Two folding bellows cover the lane of a travelling column. This part guides their left edge and supports the cabinet's top beside them. Measure outward from the lane's middle, and up from the surface on which the bellows slide.

- The bellows reach 79.5 mm out. Their stiffeners slide on this part and hook under it, 63.8 to 67.8 mm out and 3.2 mm down.
- A folded bellows, up to 70 mm long, must lift out near the middle of the length.
- The column's foot passes 62 mm out; a carriage passes 11 mm below.
- End plates 728 mm apart offer one M5 screw each, 90 mm out and 7 mm up, reaching in 10 mm.
- The cabinet's top sheet rests at 17.5 mm. Along 336 mm, centred 9 mm in front of mid-length, a deck rests at 19 mm, with two M4 screws 148 mm apart, 92 mm out.
- A 100 N hand at mid-length may sink it 1 mm.
- 60 a year; solvent drips.

The part is a beam 728 mm long with a sliding ledge. Aluminium 6061-T6 is light and does not rust under drips. An extruded section would still need its land, gap and threads milled, so at 60 a year I mill it all from bar.

The ledge, 3 mm thick, runs from 64 mm to a wall between 81 and 99 mm, which clears the bellows by 1.5 mm. Their side play is only 0.2 mm, between the ledge's edge and the stiffeners' hooks, which start 63.8 mm out. The wall is 17.5 mm high under the sheet. A land 336 mm long rises to 19 mm under the deck.

A gap in the ledge reaches 69 mm out and is still 76 mm long at the hooks' tips, so a folded bellows lifts straight out.

The section without the land has a second moment of about 16,400 mm⁴. A 100 N hand at mid-span sinks it 100 x 728³ / (48 x 69,000 x 16,400) = 0.7 mm.

The part in OpenSCAD (millimetres):

```openscad
// Left guide. x = 0 is the lane's middle, and outward is -x; z = 0 is the surface on which the bellows slide.
// The front is toward -y, and mid-length lies at y = -4.

$fn = 96;

PITCH_4 = 0.7;
PITCH_5 = 0.8;
SKIN = 1.5;
TOP = 350;
DECK_T = 2;
BED_FRONT = -368;
BED_REAR = 360;
CHUCK_Y = -13;
CHUCK = 336;
SLED_Y = 32;
LANE_END_T = 10;
LEDGE_IN = 64;
LEDGE_TOP = 331;
LEDGE_T = 3;
GUIDE_IN = 81;
GUIDE_OUT = 99;
GUIDE_MID = (GUIDE_IN + GUIDE_OUT) / 2;
GUIDE_SCREW_Z = 338;
STIFFENER_HOOK = 4;
LEDGE_GAP_L = 90;
LEDGE_GAP_DEEP = STIFFENER_HOOK + 1;
LEDGE_GAP_R = 12;
eps = 0.01;

// The two ends of a size that is centred on middle.
function about(middle, size) = [middle - size / 2, middle + size / 2];

// A block between three pairs of faces.
module block(x, y, z) {
    translate([x[0], y[0], z[0]])
        cube([x[1] - x[0], y[1] - y[0], z[1] - z[0]]);
}

module window(u, v, radius) {
    translate([u[0] + radius, v[0] + radius])
        offset(r = radius)
            square([u[1] - u[0] - 2 * radius, v[1] - v[0] - 2 * radius]);
}

// A thread that runs so many pitches past the screw's tip.
module tapped_hole(d, length, pitch, past = 3) {
    cylinder(d = d, h = length + past * pitch);
}

// An angle on whose ledge the pleats slide; the cabinet's top lies on its wall.
// A bellows, unscrewed and folded up, lifts out through the gap in the ledge.
module bellows_guide() {
    top = TOP - SKIN - LEDGE_TOP;
    gap = [-LEDGE_IN - LEDGE_GAP_DEEP, -LEDGE_IN - LEDGE_GAP_DEEP + 3 * LEDGE_GAP_R];
    difference() {
        translate([0, BED_REAR, 0])
            rotate([90, 0, 0])
                linear_extrude(BED_REAR - BED_FRONT)
                    polygon([
                        [-LEDGE_IN, -LEDGE_T], [-GUIDE_OUT, -LEDGE_T], [-GUIDE_OUT, top],
                        [-GUIDE_IN, top], [-GUIDE_IN, 0], [-LEDGE_IN, 0]
                    ]);
        translate([0, 0, -LEDGE_T - eps])
            linear_extrude(LEDGE_T + 2 * eps)
                window(gap, about(SLED_Y, LEDGE_GAP_L), LEDGE_GAP_R);
    }
}

difference() {
    union() {
        bellows_guide();
        // land under the deck's strip
        block([-GUIDE_OUT, -GUIDE_IN], about(CHUCK_Y, CHUCK), [0, TOP - LEDGE_TOP]);
    }

    // Front lane end screw
    translate([-GUIDE_MID, BED_FRONT - LANE_END_T, GUIDE_SCREW_Z - LEDGE_TOP])
        rotate([-90, 0, 0])
            tapped_hole(5, 20, PITCH_5);

    // Rear lane end screw
    translate([-GUIDE_MID, BED_REAR + LANE_END_T, GUIDE_SCREW_Z - LEDGE_TOP])
        rotate([90, 0, 0])
            tapped_hole(5, 20, PITCH_5);

    // Deck screws
    for (y = about(CHUCK_Y, 148))
        translate([-GUIDE_MID - 2, y, TOP + DECK_T - LEDGE_TOP])
            rotate([180, 0, 0])
                tapped_hole(4, 8, PITCH_4);
}
```
